A drone's engine and generator hang below this carrier, which floats on four rubber mounts. Positions are x across and y along the crankshaft, in mm, from one datum.

- Mounts, 15 mm across with M4 threads: x ±78 at y −85 and y 130. Each stands in a bracket window 23 mm wide, with 8 mm of height above the mount.
- Engine, with generator 3.1 kg: four M5 bolts from above, x ±27 at y −5 and y 49.
- Control box, 0.29 kg, against the underside: four M3 screws, x −56 and 40 at y −60 and y −24.
- Landing: 7 g.
- The engine shakes at 150 to 217 Hz. Nothing on the carrier may resonate there.
- Light; 80 a year.

Height over the mounts is short, so the carrier is a flat plate, laser-cut from 3.04 mm 7075 and anodised. With its washer and screw it fits the 8 mm.

The middle is a deck from y −68 to y 62. From it, 13 mm fingers run out to the mounts and pass the brackets with 5 mm to spare on each side. The rear fingers are the weak place. At 7 g the engine weighs 213 N, and each rear finger takes about 53 N at 68 mm from the deck: 3.6 N·m on 20 mm³, or 180 MPa, and perhaps 200 in the strips beside the windows. That is well below 7075's yield of about 500 MPa; 6061 would leave much less margin for the shaking.

Five windows save mass. They stay small, because a softer deck would let the control box resonate within the engine's range. Its frequency is still to be measured.

The part in FreeCAD (millimetres):

```python
"""Cradle."""

import FreeCAD as App
import Part
from FreeCAD import Vector

SIDES = (-1, 1)
CLEAR_M3, CLEAR_M4, CLEAR_M5 = 3.4, 4.5, 5.5
THICK = 3.04
RAIL_X = 78
BORE_Y = 22
CRADLE_Y = (-85, 130)
CRADLE_BAR = 13
CRADLE_DECK = (-68, 62)
ENGINE_BOLTS = [(s * 27, BORE_Y + t * 27) for s in SIDES for t in SIDES]
BOX_AT = (-8, -42)
BOX_PITCH = (96, 36)
CRADLE_WINDOWS = [(BOX_AT[0], -48, 76, 20), (0, 34, 36, 32), *((s * 60, 28, 22, 44) for s in SIDES), (60, -40, 22, 38)]  # x, y, width, length


def square(a, b):
    """The four corners of a rectangle about the origin."""
    return [(s * a / 2, t * b / 2) for t in SIDES for s in SIDES]


def upright(shape):
    """The edges of a plate that run through its thickness."""
    return [e for e in shape.Edges if e.BoundBox.ZLength > THICK / 2]


def rail(x):
    """A round-ended bar along y."""
    r = CRADLE_BAR / 2
    low, high = CRADLE_Y
    edges = [
        Part.LineSegment(Vector(x + r, low, 0), Vector(x + r, high, 0)).toShape(),
        Part.Arc(Vector(x + r, high, 0), Vector(x, high + r, 0), Vector(x - r, high, 0)).toShape(),
        Part.LineSegment(Vector(x - r, high, 0), Vector(x - r, low, 0)).toShape(),
        Part.Arc(Vector(x - r, low, 0), Vector(x, low - r, 0), Vector(x + r, low, 0)).toShape(),
    ]
    return Part.Face(Part.Wire(edges)).extrude(Vector(0, 0, THICK))


def window(x, y, w, h):
    """A rectangular cutter with rounded corners, centred on x, y."""
    block = Part.makeBox(w, h, THICK, Vector(x - w / 2, y - h / 2, 0))
    return block.makeFillet(8, upright(block))


STIRRUPS = [(s * RAIL_X, y) for y in CRADLE_Y for s in SIDES]
BOX_SCREWS = [(BOX_AT[0] + x, BOX_AT[1] + y) for x, y in square(*BOX_PITCH)]

front, rear = CRADLE_DECK
deck = Part.makeBox(2 * RAIL_X, rear - front, THICK, Vector(-RAIL_X, front, 0))
cradle = deck.multiFuse([rail(s * RAIL_X) for s in SIDES]).removeSplitter()

# inner corners between deck and rails
corners = [
    e for e in upright(cradle)
    if min(abs(e.CenterOfMass.y - front), abs(e.CenterOfMass.y - rear)) < 0.1
]
cradle = cradle.makeFillet(6, corners)

cutters = [window(x, y, w, h) for x, y, w, h in CRADLE_WINDOWS]
for places, d in ((STIRRUPS, CLEAR_M4), (ENGINE_BOLTS, CLEAR_M5), (BOX_SCREWS, CLEAR_M3)):
    for x, y in places:
        cutters.append(Part.makeCylinder(d / 2, THICK, Vector(x, y, 0)))

result = cradle.cut(cutters)
Part.show(result)
```
